We need 400,000 wheels a year for a 60 g toy car that children push along tables at up to about 1 m/s.

Datum: wheel centre, z pointing out from the car.

- The axle is 9 mm above the floor.
- Each wheel sits on its own steel pin, diameter 2, which turns with it. The pin's last 2.5 mm is knurled, with crests flush with the shank. When assembled its tip must lie at z +2.1; that position sets the end float, and the bench has no gauge for it.
- The car's bearing boss faces you at z -1.3. It is 5.3 across there and widens inward.
- The wheel well's floor is at z -3.7, and the arch leaves a radius of 10.6 round the axle.

No pin may show outside. The wheel should look like a road wheel with a block tread. A child may try to pull it off with 67 N.

The wheel is an ABS moulding, 18 mm across and 6 mm wide at the tread, pressed on its pin.

The hub's bore is blind and 3.2 mm deep from z -1.1, so its floor lies at z 2.1. The bench presses until the pin stops, and the end float is right without measuring. It leaves 0.2 mm between hub and boss. The floor is 1.2 mm thick and hides the pin. The bore is 1.91 mm, which gives the knurl 0.09 mm of bite in a 4.4 mm hub. Whether that survives the 67 N pull is to be tested.

The inner side is open round the hub, so the boss can reach in. The inner rim face at z -3 keeps 0.7 mm from the well.

The mould parts in the middle of the tread. Every tread notch runs out to one side face, so the 16 staggered blocks a side draw without slides. Seven spokes carry the rim, and three arc windows pierce the disc.

CAD program (CadQuery, mm):

```python
"""Wheel. Axis z, outer face toward +z."""

import cadquery as cq

SEAM = 0.2
LEAD_IN = 0.3
WHEEL_R = 9
WHEEL_W = 6
RIM_R, DISC_R, HUB_D, SPOKES, SPOKE_W, TREAD_BLOCKS, TREAD_DEPTH = 7.4, 4.5, 4.4, 7, 2.2, 16, 0.5
SHOULDER_LUG_Z, SHOULDER_LUG_DROP = 1.7, 0.15
WINDOW_SPOKES, WINDOW_R, WINDOW_ARC = (0, 3, 5), (2.3, 3.9), 58
HUB_Z, SPOKE_Z = (-1.1, 3.3), 2.1
HUB_BORE_D = 1.91
HUB_BORE_L = 3.2


def disc(z0, z1, d):
    """A round plate of diameter d on the wheel axis, from z0 up to z1."""
    return cq.Workplane("XY", origin=(0, 0, z0)).circle(d / 2).extrude(z1 - z0)


half = WHEEL_W / 2
lug_r = WHEEL_R - SHOULDER_LUG_DROP
flank = [(WHEEL_R - 0.02, SHOULDER_LUG_Z - SEAM), (lug_r, SHOULDER_LUG_Z), (lug_r - 0.02, half - 0.3), (lug_r - 0.2, half), (RIM_R, half)]
wheel = (
    cq.Workplane("XZ")
    .polyline([(WHEEL_R, 0), *flank, (RIM_R - 0.3, 0), *((r, -z) for r, z in reversed(flank))])
    .close()
    .revolve(360, (0, 0), (0, 1))
)

# block tread: long and short notches in turn, staggered from side to side
pitch = 360 / TREAD_BLOCKS
for way, start, end in ((1, 0, 0.1), (1, pitch / 2, 1.2), (-1, pitch / 2, 0.1), (-1, 0, 1.2)):
    notch = (
        cq.Workplane("XY")
        .polyline([(0, -0.25), (1, -0.6), (1, 0.6), (0, 0.25)])
        .close()
        .extrude(way * half)
        .val()
    )
    notches = (
        cq.Workplane("XY", origin=(0, 0, way * end))
        .polarArray(WHEEL_R - TREAD_DEPTH, start, 360, TREAD_BLOCKS)
        .eachpoint(lambda loc: notch.moved(loc), True)
    )
    wheel = wheel.cut(notches)

spokes = (
    cq.Workplane("XY")
    .polarArray((RIM_R + DISC_R) / 2, 0, 360, SPOKES)
    .rect(RIM_R - DISC_R + 0.6, SPOKE_W)
    .extrude(SPOKE_Z, both=True)
)
wheel = wheel.union(spokes).union(disc(-0.8, SPOKE_Z, 2 * DISC_R))

for k in range(SPOKES):  # a rib on each spoke; three stop at an arc window
    angle = 360 * k / SPOKES
    inner = DISC_R if k in WINDOW_SPOKES else 1
    rib = (
        cq.Workplane("XY", origin=(0, 0, 2))
        .polyline([(inner, -0.35), (RIM_R + 0.3, -0.6), (RIM_R + 0.3, 0.6), (inner, 0.35)])
        .close()
        .extrude(0.8)
        .rotate((0, 0, 0), (0, 0, 1), angle)
    )
    wheel = wheel.union(rib)
    if k in WINDOW_SPOKES:
        window = (
            cq.Workplane("XZ")
            .polyline([(WINDOW_R[0], -half), (WINDOW_R[1], -half), (WINDOW_R[1], half), (WINDOW_R[0], half)])
            .close()
            .revolve(WINDOW_ARC, (0, 0), (0, 1))
            .rotate((0, 0, 0), (0, 0, 1), angle - WINDOW_ARC / 2)
        )
        wheel = wheel.cut(window)

wheel = wheel.union(disc(*HUB_Z, HUB_D))
wheel = wheel.edges(">Z").fillet(0.45)
wheel = wheel.cut(disc(HUB_Z[0], HUB_Z[0] + HUB_BORE_L, HUB_BORE_D))  # blind bore for the pin
wheel = (
    wheel.edges("%CIRCLE")
    .filter(lambda e: e.radius() < 1 and e.Center().z < 0)
    .chamfer(LEAD_IN)
)

result = wheel
```
